A hydraulic cylinder pushes a truck's mast forward and pulls it back. Its rod eye is held between two equal plates, which are what you are designing: 240 a year.

Datum: the axis of the upright 20 mm pin.

- The mast's steel crosspiece has a flat rear face 40 mm ahead of the pin. The plates are fixed to it.
- The rod eye is 25 mm wide, with an outside radius of 20.
- A 38 mm washer on the pin's end lies against the lower plate's outer face.
- At relief pressure the cylinder pushes with 22.6 kN and pulls with 13.8 kN. The two plates share this equally.

The pin hardly turns, but the force reverses with every pallet. It is dusty down there, close to the floor. The pin must go in by hand after painting.

Each plate takes 11.3 kN pushing and 6.9 kN pulling. On a 20 mm pin, 15 mm of plate gives a bearing pressure of 11,300 / (20 x 15) = 38 MPa, low enough for a joint that reverses constantly. Laser-cut S355 welds straight to the crosspiece.

In plan the plate widens from 52 mm at its tail to 100 mm at the weld, which keeps the weld's stress low and steadies the eye against side forces. The tail reaches 24 mm behind the pin's axis, so the 38 mm washer is fully supported. The metal left behind the hole sees only 6,900 / (2 x 13.8 x 15) = 17 MPa in shear when the cylinder pulls. The tail's corners are rounded to 20.

The hole is 20.4 mm. That lets the pin in by hand and can be cut by the laser, without reaming.

The part in CadQuery (millimetres):

```python
"""Reach lug."""

import cadquery as cq

REACH_OUT = 70
REACH_BASE_Y = -115
REACH_CLOSED = 780
REACH_PIN = 20
REACH_LUG_T = 15
REACH_ROD_Y = REACH_BASE_Y + REACH_CLOSED + REACH_OUT
PLAY = 0.4
SILL_Y = 775

top_y = SILL_Y - REACH_ROD_Y

lug = (
    cq.Workplane("XY")
    .polyline([(-26, -24), (26, -24), (50, top_y), (-50, top_y)])
    .close()
    .extrude(REACH_LUG_T)
    .edges("|Z and <Y")
    .fillet(20)
    .faces(">Z")
    .workplane(origin=(0, 0, 0))
    .hole(REACH_PIN + PLAY)
)

result = lug
```
